A lab table floats on four air mounts. In each, a rolling diaphragm seals a piston, and this part holds the diaphragm's inner bead to the piston from below. Heights count down from the piston's underside.
- Bead: 33 mm mean diameter, 2.2 mm wide, 2.5 mm high. Squeeze it to 2 mm, however hard the joint is tightened.
- The diaphragm's 0.4 mm wall leaves the bead outward and turns up round the piston's 40 mm edge. It must not be pinched or cut.
- Piston: a 30 mm spigot down to 2 mm, then a stem with M24 x 1.5, full thread from 4.5 mm.
- A threaded skirt with a flat 40 mm end is screwed up the stem and presses the part home. The rubber must not twist.
- At 6.9 bar the 6.1 mm fold pulls the bead outward with 0.69 x 6.1 / 2 = 2.1 N/mm.
- The part passes freely through a 47 mm bore.
- Dry air or nitrogen, 10 to 40 °C.
- 600 a year.

The squeeze on the bead must not depend on torque, so the ring stops metal to metal on the piston's spigot. That closes a bed 2 mm deep, a fifth less than the bead's height. The bed is 3 mm wide, from the 30 mm spigot to the ring's 36 mm bore, so the 2.2 mm bead has room to bulge.

The bead hooks behind a rim 1.6 mm high, which leaves 0.4 mm for the diaphragm's wall. The rim is 2 mm thick and sees only 6 x 2.1 x 1.6 / 2² = 5 MPa. Its two edges are rounded to 0.5 mm where the rubber passes.

The hole is plain, 24.25 mm, and slides over the M24 thread. The ring can therefore stand still on the rubber while the skirt turns against it. Its body is 4 mm thick, so the skirt starts 6 mm down, clear of the thread's run-out.

It is turned from 6061-T6 and tumbled.

CAD program (FreeCAD, mm):

```python
"""Bead ring. Z points up, from the floor of the bed, which lies 2 mm below the piston's underside."""

import FreeCAD as App
import Part
from FreeCAD import Vector

BREAK = 0.5
FOLD_T = 0.4
INNER_BEAD_D = 33
BED_W, BED_H = 3, 2  # each bead is squeezed by a fifth, in a bed that closes metal to metal
LAND_H = BED_H - FOLD_T  # of the rim that a bead hooks behind
PISTON_D = 40
STEM_THREAD = 24
BEAD_RING_T, BEAD_RING_BORE = 4, STEM_THREAD + 0.25  # it stands still on the rubber while the greased skirt is screwed home


def boss(d, z0, z1):
    """A cylinder on the z axis, between two heights."""
    return Part.makeCylinder(d / 2, abs(z1 - z0), Vector(0, 0, min(z0, z1)))


def rim(part, d, z):
    """The round edge of that diameter and height about the z axis."""
    return [
        e
        for e in part.Edges
        if isinstance(e.Curve, Part.Circle)
        and abs(2 * e.Curve.Radius - d) + (e.Curve.Center - Vector(0, 0, z)).Length < 0.01
    ]


ring = boss(PISTON_D, LAND_H, -BEAD_RING_T)
ring = ring.cut(boss(INNER_BEAD_D + BED_W, 0, LAND_H))
ring = ring.cut(boss(BEAD_RING_BORE, -BEAD_RING_T, LAND_H))
ring = ring.makeFillet(BREAK, rim(ring, PISTON_D, LAND_H) + rim(ring, INNER_BEAD_D + BED_W, LAND_H))

result = ring
Part.show(result)
```
